A small linear servo pushes each finger of our robot hand. Design what holds its rear end to the palm frame.

The datum is the servo's rear pin, 2 mm in diameter. The servo's eye is 6 mm wide with a 2.7 mm radius. Its motor, 5.9 mm in radius, starts 4.5 mm ahead of the pin. In use the servo tilts by up to 7° toward the frame.

The frame is a 4 mm plate whose surface lies 8 mm below the pin. A rib 4 mm high crosses it 5.5 mm behind the pin. Countersunk M2 holes come through the plate from the far side, 1.5 mm ahead of and 3.5 mm behind the pin.

Thrust is 300 N at peak, directed backward at the rib. The servos sit 19.2 mm apart. 800 a year.

Thrust of 300 N, 8 mm above the plate, pushes the part back and tips it. Two M2 screws would not shear, at 300 / (2 × 2.07) = 72 MPa, but the part could shift in their clearance holes and work them loose. So the base runs back until it butts against the rib, which takes the thrust, and the screws only stop the tipping. With the rib pushing about 2 mm up, the front screw sees roughly 260 N, including the lift from the servo's tilt, or 126 MPa.

It is a block with two ears, milled from 7075, 10.2 mm wide to suit a 10 mm stock pin. The gap of 6.2 mm gives the eye 0.1 mm a side and leaves ears of 2 mm. The pin ends 0.2 mm short in one ear and presses there with 150 / (1.8 × 2) = 42 MPa.

The base is 4 mm thick and tapped right through, which gives the screws two diameters of thread. It ends 3.5 mm ahead of the pin. The motor hangs lower than the base's top, and at 7° of tilt its edge comes back to about 3.8 mm, so a longer toe would touch.

The part in CadQuery (millimetres):

```python
"""Servo anchor. Its origin is the pin, with y away from the frame and z ahead along it; it stands on the frame's back and abuts the cross rib."""

import math
import cadquery as cq


def polar(radius, angle, about=(0, 0)):
    return about[0] + radius * math.cos(math.radians(angle)), about[1] + radius * math.sin(math.radians(angle))


PIN_SEAT = 2
LEAD_IN = 0.3
M2 = 2
SIDE_PLAY = 0.1
SERVO_EYE_W = 6
SERVO_EYE_R = 2.7
ANCHOR_W, ANCHOR_GAP, ANCHOR_BASE, ANCHOR_H = 10.2, SERVO_EYE_W + 2 * SIDE_PLAY, 4, 8
ANCHOR_TAIL = 5.5
ANCHOR_TOE = 3.5
ANCHOR_SCREWS = (1.5, -3.5)
FRONT = "XZ"  # outlines as (x, z); its normal is -y
SIDE = "YZ"
THROUGH = 60


def touch(y, z):
    """The point where a line from (y, z) touches the outer side of the eye's round."""
    swing = math.degrees(math.acos(SERVO_EYE_R / math.hypot(y, z)))
    return polar(SERVO_EYE_R, math.degrees(math.atan2(z, y)) - math.copysign(swing, z))


seat, base = -ANCHOR_H, ANCHOR_BASE - ANCHOR_H

anchor = (
    cq.Workplane(SIDE)
    .moveTo(seat, -ANCHOR_TAIL)
    .lineTo(base, -ANCHOR_TAIL)
    .lineTo(*touch(base, -ANCHOR_TAIL))
    .threePointArc((SERVO_EYE_R, 0), touch(base, ANCHOR_TOE))
    .lineTo(base, ANCHOR_TOE)
    .lineTo(seat, ANCHOR_TOE)
    .close()
    .extrude(ANCHOR_W / 2, both=True)
)
gap = cq.Workplane(FRONT, origin=(0, base, 0)).rect(ANCHOR_GAP, 40).extrude(-10)
pin_hole = cq.Workplane(SIDE).circle(PIN_SEAT / 2).extrude(THROUGH, both=True)
screw_holes = cq.Workplane(FRONT).pushPoints([(0, z) for z in ANCHOR_SCREWS]).circle(M2 / 2).extrude(10)

anchor = anchor.cut(gap).cut(pin_hole)
# a lead-in at the pin hole's outer mouths
anchor = anchor.faces("<X or >X").edges(cq.selectors.RadiusNthSelector(0)).chamfer(LEAD_IN)
anchor = anchor.cut(screw_holes)

result = anchor
```
